The boom of our glass lifter pivots on top of a leaning column made of two side plates. Please design the web that joins them; one goes at the front and one at the rear.

Datum: the column's long axis, 712 mm below the boom's pivot; all heights are measured along that axis. The side plates are 10 mm thick with inner faces 80 mm apart, and 160 mm deep across the axis. They offer room for a web from 550 mm below the datum to 540 mm above.

The boom pulls the column lengthwise with up to 65 kN. A pane swung sideways bends it with 2.7 kN m, and a sloping floor twists it with 1 kN m. Two spring clips for a lever sit on the rear web's outer face, 110 and 420 mm above the datum. Each takes an M4 screw that reaches 4.5 mm in. Outdoor use; 300 a year.

The two side plates alone would twist easily. Two webs close them into a box, so the web only has to be a straight strip between them.

I use S355 flat bar, 80 × 10 mm, sawn to 1,060 mm. The bar's width is the gap between the plates, so no long edge needs cutting. The length stays inside the room given at both ends.

With each web's outer face 5 mm inside the plate edges, there is a ledge for the weld. The box then encloses about 90 × 140 mm between wall middles, and 1 kN m of twist gives 1,000,000 / (2 × 12,600 × 10) = 4 MPa of shear.

The clip holes are blind M4 threads, 5.8 mm deep, in one face. The drill stops short of the far side. Both webs are drilled alike, which keeps one piece for both places.

The model, in CadQuery:

```python
"""Column web. x runs forward, square to the column, and z up it. The origin is the web's own middle: 70 mm from the datum along x, behind it for the rear web and in front for the front one."""

import cadquery as cq

COLUMN_W = 100
COLUMN_T = 10
WEB_LONG = 1060
CLIPS_UP = (110, 420)
PITCH = {3: 0.5, 4: 0.7, 5: 0.8, 6: 1, 8: 1.25, 10: 1.5, 12: 1.75, 16: 2, 20: 2.5}


def blind_thread(d, deep, mouth):
    """Blind tapped hole along +x, drilled three pitches deeper."""
    core, end = (d - PITCH[d]) / 2, deep + 3 * PITCH[d]
    return (
        cq.Workplane("XY", origin=mouth)
        .polyline([(0, 0), (0, d / 2), (deep, d / 2), (deep, core), (end, core), (end + 0.6 * core, 0)])
        .close()
        .revolve(360, (0, 0, 0), (1, 0, 0))
    )


plate = cq.Workplane("XY").box(COLUMN_T, COLUMN_W - 2 * COLUMN_T, WEB_LONG)
for z in CLIPS_UP:
    plate = plate.cut(blind_thread(4, 5.8, (-COLUMN_T / 2, 0, z)))

result = plate
```
